Each sequin feeder on our embroidery machine has two reels of strip on one spindle. Design the arm that holds the spindle; 720 a year, the same arm for left and right feeders.

The arm is screwed to a flat aluminium plate by two M4 threads, 16 mm apart in line with the arm. Measured from the first thread, the spindle's axis is 175 mm away. The spindle has a 14 mm foot and is held by an M4 screw from behind.

The reels are 172 mm across. The first reel's middle is 20 mm above the spindle's seat. On the left feeder it should come within 5 mm of the strip's line, which runs 41 mm from the mounting plate's face.

Full reels and spindle weigh about 0.3 kg. Operators will knock a reel sideways with perhaps 20 N, and it must not stay bent. Indoor use, in plain view.

The strip's line sets the shape. The spindle's seat has to stand 16 to 26 mm from the mounting face, so a flat strip won't do. I put two shallow bends in it, which offset the far end by 20 mm. With 4 mm of thickness the seat is at 24 mm and the first reel's middle at 44 mm, 3 mm from the line.

The arm is laser-cut, 20 mm wide and 195 mm long, with 6 mm corners. The reels' weight acts across the 20 mm width, which hardly feels it. The sideways knock acts on the thickness, at worst from the reel's rim, 245 mm past the second screw: 20 N × 245 mm on the 34 mm³ left beside that screw's hole is 144 MPa, with about 2 mm of spring at the spindle. S355 keeps that well below yield, so the arm comes back straight.

Two countersunk M4 holes take the mounting screws, and a 4.5 mm hole the spindle's. Zinc plating protects it and gives the finish.

The model, in CadQuery:

```python
"""Reel arm."""

import math
import cadquery as cq

CLEAR = {4: 4.5}  # ISO 273 clearance holes
ARM_L = 175
ARM_T = 4
ARM_JOG = 20
ARM_SCREWS = (0, 16)
BEND_R = 5  # inside radius

x0, x1 = -10, ARM_L + 10
low, high = 42, ARM_L - 26  # where the underside bends
slope = math.atan2(ARM_JOG, high - low)
shift = ARM_T * math.tan(slope / 2)  # the upper side bends this much earlier

near = cq.selectors.NearestToPointSelector

result = (
    cq.Workplane("XZ")
    .polyline([
        (x0, 0), (low, 0), (high, ARM_JOG), (x1, ARM_JOG),
        (x1, ARM_JOG + ARM_T), (high - shift, ARM_JOG + ARM_T), (low - shift, ARM_T), (x0, ARM_T),
    ])
    .close()
    .extrude(10, both=True)
    # rounded ends
    .edges("|Z").fillet(6)
    # bends, inside and outside
    .edges(near((low - shift, 0, ARM_T)) + near((high, 0, ARM_JOG))).fillet(BEND_R)
    .edges(near((low, 0, 0)) + near((high - shift, 0, ARM_JOG + ARM_T))).fillet(BEND_R + ARM_T)
    # clearance holes, countersunk for ISO 10642 heads
    .copyWorkplane(cq.Workplane("XY", origin=(0, 0, ARM_T)))
    .pushPoints([(s, 0) for s in ARM_SCREWS])
    .cskHole(CLEAR[4], 2.24 * 4, 90)
    .copyWorkplane(cq.Workplane("XY", origin=(ARM_L, 0, ARM_JOG + ARM_T)))
    .hole(CLEAR[4])
)
```
